A hollow hoist jib needs its underside closed. From the column's front face, the side walls' lower edges run level from 830 to 300 mm ahead, 143 mm above the jib's bottom seam, then slope to 33 mm above it at the column. Their outer faces are 159 mm from the centre up to 40 mm ahead and 104 mm at 850 mm ahead. A pulley block, 100 × 56 mm and turned 3°, goes in from below with its middle 705 mm ahead and 2 mm right of centre, seen facing the column; the rope then hangs out 750 mm ahead. A cover plate has M4 screws 40 mm left and 52 mm right, at 643 and 772 mm ahead, and an M6 cord ring sits 90 mm right, 800 mm ahead. The patient's load hangs from the roof, not from this piece. 100 a year.

The piece closes the box and gives the side walls a seat, so it reaches to their outer faces and they stand on it. It is 4 mm S235, laser-cut and bent twice: about 20° where the slope begins and 70° at the column, where a short leg runs down to the seam.

Turned by 3°, the pulley block needs about 103 × 61 mm. The window is 125 × 72 mm, so the block can be fitted and taken out with the jib welded shut. The window's corners are rounded to 6 mm, and its edges leave room for the cover plate's screws around it.

The 4 mm sheet gives an M4 screw a thread one diameter deep, which is enough for a cover plate, and holds the M6 ring of a light cord. No nuts are needed inside the closed jib.

The part in build123d (millimetres):

```python
"""Jib belly. The column's front face is at y = 0, with -y ahead and +x to the right, seen facing the column. Heights are from the floor: the jib's bottom seam is at z = 2162."""

import math
from build123d import *

EDGE_BREAK = 0.2
COLUMN_HALF = 159
COLUMN_DEEP = 150
COLUMN_Z = (88, 2092)
BAND_TOP = 2162
ROPE_REACH = 750
JIB_NOSE = -830
JIB_NOSE_HALF = 104
JIB_TOP = 2434
JIB_LOW = 2305
JIB_SIDE_T = 4
JIB_BELLY = [(JIB_NOSE, JIB_LOW), (-300, JIB_LOW, 8), (JIB_SIDE_T, 2195, 8), (JIB_SIDE_T, BAND_TOP)]
FAIRLEAD_SCREWS = [(x, y - ROPE_REACH) for x in (-40, 52) for y in (-22, 107)]
CORD_ANCHOR = (90, -800)
X, Y, Z = Vector(1, 0, 0), Vector(0, 1, 0), Vector(0, 0, 1)
VIEWS = {"x": (Plane.YZ, X), "y": (Plane.XZ, Y), "z": (Plane.XY, Z)}
CUT, KEEP = Mode.SUBTRACT, Mode.INTERSECT


def outline(*corners):
    """A closed sketch through corners (x, y) or (x, y, radius)."""
    points, ends = [Vector(c[0], c[1]) for c in corners], []
    with BuildSketch() as sketch:
        with BuildLine():
            for i, corner in enumerate(corners):
                here, radius = points[i], corner[2] if len(corner) > 2 else 0
                back, on = (points[i - 1] - here).normalized(), (points[(i + 1) % len(points)] - here).normalized()
                half = math.radians(back.get_angle(on)) / 2
                ends.append([here + way * radius / math.tan(half) for way in (back, on)])
                if radius:
                    ThreePointArc(ends[-1][0], here + (back + on).normalized() * (radius / math.sin(half) - radius), ends[-1][1])
            for (_, a), (b, _) in zip(ends, ends[1:] + ends[:1]):
                if (b - a).length > 1e-6:
                    Line(a, b)
        make_face()
    return sketch.sketch


def rect(x0, y0, x1, y1, radius=0):
    return outline((x0, y0, radius), (x1, y0, radius), (x1, y1, radius), (x0, y1, radius))


def discs(spots, d):
    with BuildSketch() as sketch:
        with Locations(*spots):
            Circle(d / 2)
    return sketch.sketch


def beside(path, by, closed=False):
    """The corners of a path, moved to its left."""
    points, moved = [Vector(c[0], c[1]) for c in path], []
    for i, here in enumerate(points):
        before, after = here - points[i - 1], points[(i + 1) % len(points)] - here
        before, after = (before if closed or i else after).normalized(), (after if closed or i < len(points) - 1 else before).normalized()
        point = here + Z.cross(before + after) * by / (1 + before.dot(after))
        moved.append((point.X, point.Y, path[i][2] - by * math.copysign(1, before.cross(after).Z) if len(path[i]) > 2 else 0))
    return moved


def strip(thickness, *path):
    """The section of a bent sheet: the path is one face, and the metal lies to its left."""
    return outline(*path, *beside(path, thickness)[::-1])


def prism(axis, sketch, start, end, mode=Mode.ADD):
    plane, way = VIEWS[axis]
    extrude(Pos(way * start) * (plane * sketch), amount=end - start, dir=way, mode=mode)


def holes(axis, spots, d, start, end):
    prism(axis, discs(spots, d), start, end, CUT)


def break_edges(sheet, size):
    """Chamfers the cut edges on both sides of a sheet, round its bends too. Round holes stay square. Size 0 leaves it as the laser cuts it."""
    if size:
        faces, rims = sheet.faces().sort_by(SortBy.AREA), []
        sides = faces[-2:]
        for side in sides:
            for edge in side.edges():
                other = next(face for face in faces if face != side and edge in face.edges())
                if other.normal_at(edge @ 0.5).dot(side.normal_at(edge @ 0.5)) < 0.99:
                    rims.append(edge)
                elif other not in sides:
                    sides.append(other)
        chamfer([edge for edge in rims if not edge.is_closed], size)


def jib_flank(s):
    return [(s * COLUMN_HALF, COLUMN_DEEP + 10), (s * COLUMN_HALF, -40, 10), (s * JIB_NOSE_HALF, JIB_NOSE - 20)]


edge = EDGE_BREAK

with BuildPart() as belly:
    prism("x", strip(-JIB_SIDE_T, *JIB_BELLY), -COLUMN_HALF, COLUMN_HALF)
    prism("z", outline(*jib_flank(1), *jib_flank(-1)[::-1]), COLUMN_Z[1], JIB_TOP, KEEP)
    prism("z", rect(-30, -ROPE_REACH - 20, 42, 105 - ROPE_REACH, 6), JIB_LOW - JIB_SIDE_T, JIB_LOW, CUT)
    holes("z", FAIRLEAD_SCREWS, 4, JIB_LOW - JIB_SIDE_T, JIB_LOW)
    holes("z", [CORD_ANCHOR], 6, JIB_LOW - JIB_SIDE_T, JIB_LOW)
    break_edges(belly, edge)

result = belly.part
```
